Underside of a pocket quadcopter. Millimetres; ground z 0, centre line x 0, tail +y.
- Hull rim at z 10.3, half outline (21.9, -42.4), (21.9, -9.9), (20.8, -9.9), (20.3, 7.3), (31.5, 20.2), (31.5, 36), (18.6, 44.6); walls 1.1 to 1.2 thick.
- Hull bosses for 1.7 x 5 screws end at z 24.5 at (±17.2, -37.4), and z 19.5 at (±20.6, 36.2).
- Battery, 30.8 wide, underside z 9.8, slides out over the tail edge. Its sprung barb, 14 wide, reaches z 4.7 with its rear face at y 39.8; hold it. The frame round the latch, 19 wide, hangs to z 6.0 from y 21 to 43.8, and slides out with it.
- Rear hinge ends, Ø8.8, at (±26, 26.2) down to z 8.9: steady them against 10 N sideways. The rear arms swing over the rim there, undersides at z 11.1 in front to 11.8 behind.
- Video board 22 x 38, centre (0, -11), underside z 7.2, sheds 1.2 W; 1.4 mm screws at (8.4, -27.4), (-8.4, 5.4).
- Camera 8 x 8 x 3.2 looks down at (0, 15).
- Rear landing points, 5 N each.
- 100,000 a year, cheap.

One shell has to close the hull, guide the battery and steady two hinges, so I mould it in ABS with 1.2 mm walls and let every feature draw vertically.

Two rails end at z 9.7, 0.1 under the battery, and ramp down at the tail so that the pack finds its way in. Between them a sill rises to z 5.7. The barb reaches z 4.7, so it catches by 1 mm, with 0.2 of play.

Deep wells carry the screw heads up to the hull's bosses; the short screws then clamp only 1.1 mm of plastic. The hinge ends stand in 9.0 mm holes with raised rims. Tongues along the hull's side walls pass their side load on, so the screws don't carry it alone.

The video board sits on two posts over 14 slots for its heat. The camera has a square frame and a flared opening. The two feet are hollow, which keeps thick lumps, and their sink marks, out of the floor. The rails, 1.1 thick on a 1.2 floor, will still show below as sink lines; 0.7 at their foot would all but avoid them.

The model, in CadQuery:

```python
"""Belly cover."""

import math
import cadquery as cq

WALL = 1.2
DRAFT = 1.0
BELLY_Z, BELLY_SEAM = 3.0, 10.3  # belly floor
DECK_LOW = 31.0
BULKHEAD_Y = -42.8
CHEST_X = 22.3
SPONSON_LOW = [(17, 3.5), (31.5, 20.2, 3), (31.5, 36, 4), (18.6, 44.6, 1)]
BAY_X = 15.6
RAIL_X = 12.6
LEAD_IN = 0.8
PAN_HIGH, PAN_LOW = [(19.4, -41.4, 3), (18.2, 44.4, 1.5)], [(14.2, -34, 3), (14.2, 40.5, 1.5)]  # belly
FOOT_AT = (7.5, 33)
CLEAR = 2.0
HEAD_ROOM = 3.7
BELLY_SCREWS = [(17.2, -37.4, 23.4), (20.6, 36.2, 18.4)]
ROOT_H = 6.4
REAR_HINGE, REAR_LEAN = (26, 26.2), 1.7
SHIM_T = 0.3
CAP_TOP = 7.0
CAP_SOCKET = 9.0
PACK_Y = (-29.5, 44.4)
PACK_Z = (9.8, 30.8)
LATCH_W = 14
LATCH_Y = 39.8
LATCH_FRAME = (8.2, 9.5)
LATCH_PLAY = 0.2
SILL_Z = 5.7
VIDEO_Y = -11
VIDEO_Z = 7.2
VIDEO_SCREWS = [(8.4, -16.4), (-8.4, 16.4)]
FLOW_Y = 15
FLOW = (8, 3.2)


def outline(corners, inset=0.0):
    """A polygon through corners (x, y) or (x, y, radius), counter-clockwise, moved inward by inset."""
    turns = []
    for before, here, after in zip(corners[-1:] + corners, corners, corners[1:] + corners[:1]):
        before, point, after = (cq.Vector(c[0], c[1], 0) for c in (before, here, after))
        a, b = (point - before).normalized(), (after - point).normalized()
        radius = max(here[2] - inset, 0.2) if len(here) > 2 and here[2] else 0
        corner = point + cq.Vector(-a.y - b.y, a.x + b.x, 0) * (inset / (1 + a.dot(b)))
        reach = radius * a.cross(b).z / (1 + a.dot(b))
        turns.append((corner - a * reach, a, corner + b * reach))
    edges = []
    for (arrive, heading, leave), (end, _, _) in zip(turns, turns[1:] + turns[:1]):
        if (leave - arrive).Length > 1e-6:
            edges.append(cq.Edge.makeTangentArc(arrive, heading, leave))
        edges.append(cq.Edge.makeLine(leave, end))
    return cq.Wire.assembleEdges(edges)


def both(half):
    """A whole outline from its half at +x."""
    return list(half) + [(-c[0], *c[1:]) for c in half[::-1] if c[0]]


def oblong(x, y, width, length, radius=0):
    return [(x + i * width / 2, y + j * length / 2, radius) for i, j in ((1, -1), (1, 1), (-1, 1), (-1, -1))]


def rise(height, degrees):
    return abs(height) * math.tan(math.radians(degrees))


def skin(sections):
    """A solid through (height, closed line) pairs."""
    wires = [line.moved(cq.Location(cq.Vector(0, 0, z))) for z, line in sections]
    return cq.Workplane(obj=cq.Solid.makeLoft(wires, True))


def prism(corners, z0, z1, draft=DRAFT, inset=0.0):
    """An outline drawn from z0 to z1, narrowing toward z1 by the draft."""
    return skin([(z0, outline(corners, inset)), (z1, outline(corners, inset + rise(z1 - z0, draft)))])


def peg(x, y, d, z0, z1, draft=0.5):
    """A round boss or core pin that has the diameter d at its tip z1."""
    return cq.Workplane(
        obj=cq.Solid.makeCone(d / 2 + rise(z1 - z0, draft), d / 2, z1 - z0, cq.Vector(x, y, z0), cq.Vector(0, 0, 1))
    )


def block(x0, x1, y0, y1, z0, z1):
    return cq.Workplane(origin=(x0, y0, z0)).box(x1 - x0, y1 - y0, z1 - z0, centered=False)


def pair(half):
    """A solid and its image on the other side."""
    return half.mirror("YZ", union=True)


def pan(inset=0.0):
    top = BELLY_SEAM - WALL + inset
    return skin([
        (BELLY_Z + inset, outline(both(PAN_LOW), inset * 0.5)),
        (top + 0.02, outline(both(PAN_HIGH), inset * 0.5)),
    ])


chest_x = CHEST_X - rise(DECK_LOW - BELLY_SEAM, DRAFT)
chest_y = BULKHEAD_Y + rise(DECK_LOW - BELLY_SEAM, DRAFT)
rim = [(chest_x, chest_y, 0.8), (chest_x, -9.9), (20.8, -9.9), (20.25, 7.3), *SPONSON_LOW[1:]]

belly = (
    prism(both(rim), BELLY_SEAM, BELLY_SEAM - WALL, 2)
    .union(pan())
    .union(pair(prism(oblong(*FOOT_AT, 5, 9, 2.2), BELLY_Z + 0.5, 0, 10)))
    .cut(pan(WALL))
    .cut(pair(prism(oblong(*FOOT_AT, 2.6, 6.6, 1), BELLY_Z + WALL + 0.2, WALL, 10)))
)

# rails of the battery, and the catch of its latch
rails = PACK_Z[0] - 0.1
catch = (
    cq.Workplane(origin=(0, LATCH_Y + LATCH_PLAY + 1, BELLY_Z))
    .rect(LATCH_W + 2, 2)
    .extrude(SILL_Z - BELLY_Z)
)
ribs = pair(prism(oblong(RAIL_X, 8, 1.1, 72), BELLY_Z, rails, 0.5)).union(catch)
belly = belly.union(ribs.intersect(pan(WALL / 2)))

room = pan(0.3).union(block(-30, 30, -50, 50, BELLY_SEAM - WALL + 0.2, 40))
for x, y, z in BELLY_SCREWS:
    boss = peg(x, y, HEAD_ROOM + 1.9, BELLY_Z, z + 1.1, 0.6).intersect(room)
    hole = cq.Workplane(origin=(x, y, z - 1)).circle(CLEAR / 2).extrude(3)
    belly = (
        belly.union(pair(boss))
        .cut(pair(peg(x, y, HEAD_ROOM, 0, z, 0.6)))
        .cut(pair(hole))
    )

# The rails' level with a ramp at its edge, and the notch that the latch passes through.
ramp = (
    cq.Workplane("YZ")
    .polyline([
        (37, rails),
        (PACK_Y[1] - 1.4, rails),
        (PACK_Y[1] + 2, rails - LEAD_IN),
        (PACK_Y[1] + 2, 12),
        (37, 12),
    ])
    .close()
    .extrude(BAY_X + LEAD_IN, both=True)
)
belly = belly.cut(ramp).cut(prism(oblong(0, 44, 2 * LATCH_FRAME[1] + 0.8, 12), SILL_Z, 12, -5))

# tongues that set it in the hull
belly = belly.union(pair(cq.Workplane(origin=(20.1, -17, BELLY_SEAM - 0.5)).rect(1.0, 6).extrude(2)))
core = cq.Workplane().add(outline(both(SPONSON_LOW), WALL + 2)).toPending().extrude(20)
tongues = prism(both(SPONSON_LOW), BELLY_SEAM - 0.2, BELLY_SEAM + 1, 10, WALL + 0.1).cut(core)
# they pass the rear hinges' side load to the hull
for place in (block(22, 25.4, 0, 20, 0, 20), block(24.6, 28, 34, 50, 0, 20)):
    belly = belly.union(pair(tongues.intersect(place)))

# sockets that hold the free ends of the rear hinges
x = REAR_HINGE[0]
y = REAR_HINGE[1] + (CAP_TOP - ROOT_H - SHIM_T) * math.sin(math.radians(REAR_LEAN))
web = (
    cq.Workplane(origin=(0, 7.5, BELLY_SEAM - 0.3))
    .rect(0.9, 5.4)
    .extrude(0.8)
    .rotate((0, 0, 0), (0, 0, 1), -20)
    .translate((x, y, 0))
)
belly = (
    belly.union(pair(peg(x, y, CAP_SOCKET + 1.8, BELLY_SEAM - 0.3, BELLY_SEAM + 0.5, 2)))
    .union(pair(web))
    .cut(pair(cq.Workplane(origin=(x, y, 0)).circle(CAP_SOCKET / 2).extrude(BELLY_SEAM + 1)))
)

for x, y in VIDEO_SCREWS:
    belly = belly.union(peg(x, VIDEO_Y + y, 3.2, BELLY_Z + 0.6, VIDEO_Z))
belly = belly.cut(
    cq.Workplane(origin=(0, VIDEO_Y, BELLY_Z + 0.6))
    .pushPoints(VIDEO_SCREWS)
    .circle(1.1 / 2)
    .extrude(VIDEO_Z + 1 - BELLY_Z - 0.6)
)

belly = (
    belly.union(
        cq.Workplane(origin=(0, FLOW_Y, BELLY_Z + 0.6))
        .rect(FLOW[0] + 2.2, FLOW[0] + 2.2)
        .extrude(2.2)
        .edges("|Z")
        .fillet(1)
    )
    .cut(
        cq.Workplane(origin=(0, FLOW_Y, BELLY_Z + WALL))
        .rect(FLOW[0] + 0.2, FLOW[0] + 0.2)
        .extrude(4 - WALL)
    )
    .cut(peg(0, FLOW_Y, 4.8, BELLY_Z - 0.1, BELLY_Z + WALL + 0.1, 20))
)

# vents under the video module
belly = belly.cut(
    cq.Workplane(origin=(0, VIDEO_Y, BELLY_Z))
    .rarray(11, 4, 2, 7)
    .slot2D(8, 1.4)
    .extrude(WALL)
)

result = belly
```
